- Housing for the back and sides of a robot hand's palm, and holder of its supply socket. Dry rooms, knocks against cabinets.
- Datum: wrist axis, x toward the palm, z from the stand's foot.
- Below: 50 mm wrist ring, shoulder at z 40.5; above it a 47.6 mm step stands inside the shell to z 43, and tapers to 40.4 mm at z 46. Front: the palm shell, the heel cover (below z 72.4) and, on the thumb's side, the pocket liner meet it at x 2. Above: the knuckle comb, whose 1.5 mm flange is held by the screws at z 139.8.
- Frame threads, M2: y ±14, z 50.2 on a face at x −13; y −21.2 and 19.9, z 139.8 on posts ending at x −13.
- Behind: a removable cover over circuit boards 68 mm wide, its edge at x −14.5 from z 82 to 143. Its four 2.2 mm thread-forming screws sit at y ±29.5, z 72.4 and y ±30, z 140.1, seats at x −22.5.
- Socket: GX12, 12.2 mm hole, on the axis y 0, z 53.6, facing back; its 14 mm nut needs a 20.8 mm wrench space. Plugs are pushed and pulled by hand.
- 1,000 a year; up to 100 mm wide.

A curved housing at 1,000 a year justifies a mould, and PC-ABS takes knocks. The outer wall is 1.5 mm thick, and the sides lean in from the seam at x 2 so that the shell leaves its tool along x.

The boards need a large opening, which would leave two loose side walls. A strip 5.5 high and 1.5 thick ties them together at z 137 to 143. It lies on the frame's posts, and two screws hold it there. Two more screws sit at the bottom of deep wells, 1.5 mm of plastic against the frame's foot.

The socket gets a 3 mm seat, twice the wall, because hands pull on the plug. It is sunk in a tapered recess that still takes the nut's wrench. The seat is only 15.4 mm across, and the recess's floor round it is 1.5 mm thick. A pull of 100 N, over the floor's 65 mm rim and on a lever of 3.6 mm, bends it with some 15 MPa; PC-ABS yields near 50.

The cover's screws bite into tapered bosses with 1.8 mm pilot holes. The upper two stand on the strip, and the lower two on blocks joined to the side walls, so none hangs free. Solid blocks, 5 mm high and 3 to 6 mm deep on a 1.5 mm wall, would leave sink marks on the sides. So each is cored from the front between its boss and the side wall, 3 mm high, which leaves 1 mm above and below; 1.5 mm stays at the cover's edge.

CAD program (build123d, mm):

```python
"""Back shell."""

import math
from bisect import bisect
from functools import cache
from itertools import accumulate
from build123d import *

X = (1, 0, 0)
Y = (0, 1, 0)
NX = (-1, 0, 0)
CLEAR = {1.6: 1.8, 2: 2.2, 2.5: 2.7, 3: 3.4}
DRAFT = 1.2  # degrees, on screw wells, bosses and open ends; the sides lean 1.5
FAR = 60  # reach of cutting bodies
KNUCKLE_X = 2
KNUCKLE_Z = 162
FINGER_PITCH = 21.6
FINGERS = {"index": (-1.5 * FINGER_PITCH, KNUCKLE_Z, 2, 30.5, "Medium"), "middle": (-0.5 * FINGER_PITCH, KNUCKLE_Z, 0, 48.5, "Long"),
           "ring": (0.5 * FINGER_PITCH, KNUCKLE_Z, -3, 55, "Medium"), "little": (1.5 * FINGER_PITCH, KNUCKLE_Z - 1, -6, 53, "Short")}
RING_TOP = 40.5
FOOT = (-13, 17, 53)
MAIN_POST_Z = 113
TOUCH_POST_Z = 123.5
BRIDGE_POST_Z = 139.8
WRIST_SCREWS = [(-14, 50.2), (14, 50.2)]
WALL = 1.5
SEAM = KNUCKLE_X
PALM_ROWS = [(z, back, front, half, nb, nf, SEAM) for z, back, front, half, nb, nf in [
    (39.5, -26.5, 26.5, 26.5, 2, 2), (46, -26.6, 26.5, 28.2, 2.1, 2.1), (53, -27, 26.4, 32.3, 2.3, 2.4), (61, -27.9, 26.3, 36.6, 2.7, 2.9), (67, -29.6, 26.2, 39, 3.4, 3.3), (74, -32, 26, 40.8, 4.3, 3.8),
    (82, -33.2, 25.6, 41.5, 4.7, 4.2), (92, -34.2, 23.8, 41.5, 5, 4.6), (99, -34.6, 20, 41.5, 5, 5.2), (107, -35, 13.4, 41.5, 5, 7), (114, -35.2, 10, 41.7, 5, 10), (138, -35.4, 10, 42, 5, 10), (163, -35.4, 10, 42, 5, 10)]]
COVER_SEAM = -14.5
COVER_EDGE = [(COVER_SEAM, 143), (COVER_SEAM, 82, 25), (-18, 71, 12), (-25, 66, 10), (-40, 63)]
COVER_FACET = (41, 44.9, 90, 0.6)  # a flat along each corner of the back: its bearing from -x, its distance from the axis at a height, and its lean
SIDE_TOP = [(COVER_SEAM, 143), (-8, 145.6, 20), (-1, 148, 12), (SEAM + 3, 148.7)]
LITTLE_SIDE_TOP = [(-10, 145.2), (SEAM + 3, 146.6)]  # lower, under the fanned little finger
BRIDGE, BRIDGE_T = (137.4, 142.9), 1.5
COVER_SCREWS, COVER_BOSS_X, BOSS_D, TAPPING_PILOT, HEAD_ROOM = [(y * s, z) for y, z in ((29.5, 72.4), (30, 140.1)) for s in (-1, 1)], -22.5, 5, 1.7, 4.6
BLOCK_CORE = [(-13.5, 73.9), (-15.4, 73.85), (-16.9, 70.98), (-13.5, 70.9)]  # x and z of the pocket in the lower cover screws' blocks; its floor stays 1.5 from the cover's edge
SOCKET_Z, SOCKET_FACE, SOCKET_PANEL, SOCKET_HOLE, SOCKET_RECESS = 53.6, -25.4, 3, 12.2, 20.8  # GX12 panel socket, with room for a standard 14 mm socket wrench
SOCKET_FLANGE = 15  # flange diameter


def outline(corners):
    """A face through corners (u, v), or (u, v, radius) where they are rounded."""
    points = [Vector(c[0], c[1]) for c in corners]
    if sum(a.cross(b).Z for a, b in zip(points, points[1:] + points[:1])) < 0:
        return outline(corners[::-1])
    edges, ends = [], []
    for k, corner in enumerate(corners):
        p, before, after = points[k], points[k - 1], points[(k + 1) % len(points)]
        a, b = (before - p).normalized(), (after - p).normalized()
        half = math.acos(max(-1, min(1, a.dot(b)))) / 2
        if len(corner) < 3 or half > 1.56:
            ends.append((p, None, p))
            continue
        room = min((other - p).length * (0.5 if len(c) > 2 else 1) for other, c in ((before, corners[k - 1]), (after, corners[(k + 1) % len(points)])))
        leg = min(corner[2] / math.tan(half), room)
        radius = leg * math.tan(half)
        ends.append((p + a * leg, p + (a + b).normalized() * (radius / math.sin(half) - radius), p + b * leg))
    for (start, crown, end), following in zip(ends, ends[1:] + ends[:1]):
        if crown is not None:
            edges.append(Edge.make_three_point_arc(start, crown, end))
        if (following[0] - end).length > 1e-6:
            edges.append(Edge.make_line(end, following[0]))
    return Face(Wire(edges))


def box(u0, u1, v0, v1, radius=0):
    return [(u, v, radius) if radius else (u, v) for u, v in ((u0, v0), (u1, v0), (u1, v1), (u0, v1))]


def side(corners, y=0):
    """An outline in x and z; it extrudes toward -y."""
    return Plane.XZ.offset(-y) * outline(corners)


def front(corners, x=0):
    """An outline in y and z; it extrudes toward +x."""
    return Plane.YZ.offset(x) * outline(corners)


def disc(at, along, d):
    return Face(Wire.make_circle(d / 2, Plane(at, z_dir=along)))


def section(z, back, face, half, n_back, n_face, mid, lean, only):
    """A full oval across z; both halves lean in from the widest line by the draft."""
    edges, spans = [], 16
    for high, power in ((face - mid, n_face), (back - mid, n_back)):
        slip = lean * abs(high)
        turns = [k * math.pi / 600 for k in range(601)]
        rise = [math.sin(t) ** (2 / power) if 0 < k < 600 else 0 for k, t in enumerate(turns)]
        fine = [Vector(mid + high * r, (half - slip * r) * math.copysign(abs(math.cos(t)) ** (2 / power), math.cos(t)) * (k != 300), z) for k, (t, r) in enumerate(zip(turns, rise))]
        run = [0, *accumulate(math.hypot((b.X - a.X) * math.sqrt(half / abs(high)), b.Y - a.Y) for a, b in zip(fine, fine[1:]))]
        spots = [(bisect(run, s := run[-1] * k / spans) - 1, s) for k in range(1, spans)]
        points = [fine[0], *(fine[i] + (fine[i + 1] - fine[i]) * ((s - run[i]) / (run[i + 1] - run[i])) for i, s in spots), fine[-1]]
        ways = [Vector(way * high, -slip, 0).normalized() * (points[1] - points[0]).length for way in (1, -1)]
        edges.append(Edge.make_spline(points, ways, parameters=list(range(spans + 1)), scale=False))
    return Wire([edges[only < 0], Edge.make_line((mid, -half, z), (mid, half, z))] if only else edges)


def even(rows, count):
    """Rows at even steps, on curves that pass through the given ones and never overshoot them."""
    steps = [math.hypot(b[0] - a[0], max(abs(v - u) for u, v in zip(a[1:4], b[1:4]))) for a, b in zip(rows, rows[1:])]
    rates = [[(v - u) / h for u, v in zip(a, b)] for a, b, h in zip(rows, rows[1:], steps)]
    slopes = [rates[0], *([2 * p * q / (p + q) if p * q > 0 else 0 for p, q in zip(a, b)] for a, b in zip(rates, rates[1:])), rates[-1]]
    out = []
    for i in range(count):
        s, k = i * sum(steps) / (count - 1), 0
        while k < len(steps) - 1 and s > steps[k]:
            s, k = s - steps[k], k + 1
        t, h = s / steps[k], steps[k]
        out.append([(1 + 2 * t) * (1 - t) ** 2 * a + t * (1 - t) ** 2 * h * p + t * t * (3 - 2 * t) * b + t * t * (t - 1) * h * q for a, b, p, q in zip(rows[k], rows[k + 1], slopes[k], slopes[k + 1])])
    return out


def sculpted(rows, dome=0, wall=0, only=0, draft=0, count=8):
    """A smooth solid through rows, closed by a dome. With wall: the room inside. only: 1 or -1 gives the front or the back half."""
    if dome:
        z, back, face, half, n_back, n_face, mid = rows[-1]
        rows = rows[:-1] + [(z - dome * (1 - math.sqrt(1 - f * f)), mid + (back - mid) * f, mid + (face - mid) * f, half * f, n_back, n_face, mid) for f in (1, 0.97, 0.9, 0.8, 0.65, 0.5, 0.3, 0.12)]
    rows = even(rows, count)
    if wall:
        near = [(rows[max(k - 1, 0)], rows[min(k + 1, count - 1)]) for k in range(count)]
        rows = [[r[0], *(r[i] + way * wall * math.hypot(1, (b[i] - a[i]) / (b[0] - a[0])) for i, way in ((1, 1), (2, -1), (3, -1))), *r[4:]] for r, (a, b) in zip(rows, near)]
    return Solid.make_loft([section(*r, math.tan(math.radians(draft)), only) for r in rows])


def between(k, z):
    """The place at that height midway between the actuators of two neighbours."""
    return (round(sum(y + math.tan(math.radians(fan)) * (top - z) for y, top, fan, _, _ in list(FINGERS.values())[k:k + 2]) / 2, 1), z)


MAIN_POSTS, TOUCH_POSTS, BRIDGE_POSTS = ([between(k, z) for k in (0, 2)] for z in (MAIN_POST_Z, TOUCH_POST_Z, BRIDGE_POST_Z))


@cache
def palm_body(only, wall=0):
    body = sculpted(PALM_ROWS, wall=wall, only=only, draft=1.5, count=26)
    bearing, reach, z, lean = COVER_FACET
    facet = Pos(wall - reach, 0, z) * Rot(0, -lean, 0) * Solid.extrude(front(box(-FAR, FAR, -FAR / 3, 2 * FAR)), (-FAR / 4, 0, 0))
    return body if only > 0 else body - [Rot(0, 0, way * bearing) * facet for way in (1, -1)]


def cone(at, along, d, length, draft=DRAFT):
    """A drafted boss or hole; it narrows along its way."""
    return Solid.make_cone(d / 2, d / 2 - length * math.tan(math.radians(draft)), length, Plane(at, z_dir=along))


def wedge(z, way):
    """All that lies below (way -1) or above (way 1) an open end at z, which leans off by the draft on both sides of the seam."""
    lean = -way * FAR * math.tan(math.radians(DRAFT))
    return extrude(side([(SEAM - FAR, z + lean), (SEAM, z), (SEAM + FAR, z + lean), (SEAM + FAR, z + way * 3 * FAR), (SEAM - FAR, z + way * 3 * FAR)]), FAR, both=True)


def back_shell_cuts():
    """What the cavity's steel forms: the window under the cover, the rims, the socket's recess and the screw wells."""
    window = extrude(side([*SIDE_TOP[::-1], *COVER_EDGE[1:], (-40, 170), (SEAM + 3, 170)]), FAR, both=True)
    wells = [cone((-32, y, z), X, HEAD_ROOM + 0.6, 32 + FOOT[0] - WALL) for y, z in WRIST_SCREWS]
    return [window, extrude(side([*LITTLE_SIDE_TOP, (SEAM + 3, 170), (LITTLE_SIDE_TOP[0][0], 170)]), FAR, dir=Y), wedge(RING_TOP, -1), cone((SOCKET_FACE - 9, 0, SOCKET_Z), X, SOCKET_RECESS + 0.6, 9, 2), *wells]


def back_shell_bosses(less=0):
    return [cone((-32, 0, SOCKET_Z), X, SOCKET_RECESS + 2 * (1.2 - less) + 0.6, 32 + SOCKET_FACE + WALL - less, 2), cone((SOCKET_FACE, 0, SOCKET_Z), X, SOCKET_FLANGE + 0.4 - less, SOCKET_PANEL - less),
            *(cone((-32, y, z), X, HEAD_ROOM + 0.6 + 2 * (1.1 - less), 32 + FOOT[0] - less) for y, z in WRIST_SCREWS)]


def cover_screw_blocks():
    """Join the lower cover screws' bosses to the side walls; cored from the front, against sink marks."""
    blocks = []
    for y, z in COVER_SCREWS[:2]:
        core = extrude(side(BLOCK_CORE, y), FAR, dir=(0, math.copysign(1, y), 0)) - cone((-18, y, z), X, BOSS_D + 0.2, 5)
        blocks.append(extrude(front(box(y - math.copysign(BOSS_D / 2, y), math.copysign(FAR, y), z - BOSS_D / 2, z + BOSS_D / 2, BOSS_D / 2), COVER_SEAM + 0.5), -10) - core)
    return blocks


@cache
def make_back_shell():
    cuts, blocks = back_shell_cuts(), cover_screw_blocks()
    with BuildPart() as room:
        add(palm_body(-1, WALL))
        add(back_shell_bosses(), mode=Mode.SUBTRACT)
        extrude(front(box(-FAR, FAR, *BRIDGE), COVER_SEAM - 1), BRIDGE_T + 1, mode=Mode.SUBTRACT)
        add(blocks, mode=Mode.SUBTRACT)
    with BuildPart() as shell:
        add(palm_body(-1))
        add([room.part, *cuts], mode=Mode.SUBTRACT)
        for y, z in COVER_SCREWS:
            add(cone((COVER_SEAM + 0.3, y, z), NX, BOSS_D - 0.2, COVER_SEAM + 0.3 - COVER_BOSS_X))
            add(cone((COVER_BOSS_X, y, z), X, TAPPING_PILOT + 0.1, 7.6, 0.6), mode=Mode.SUBTRACT)
        extrude(disc((SOCKET_FACE, 0, SOCKET_Z), X, SOCKET_HOLE), SOCKET_PANEL, mode=Mode.SUBTRACT)
        for x, places in ((COVER_SEAM, BRIDGE_POSTS), (FOOT[0] - WALL, WRIST_SCREWS)):
            for place in places:
                extrude(disc((x, *place), X, CLEAR[2]), WALL, mode=Mode.SUBTRACT)
    return shell.part


result = make_back_shell()
```
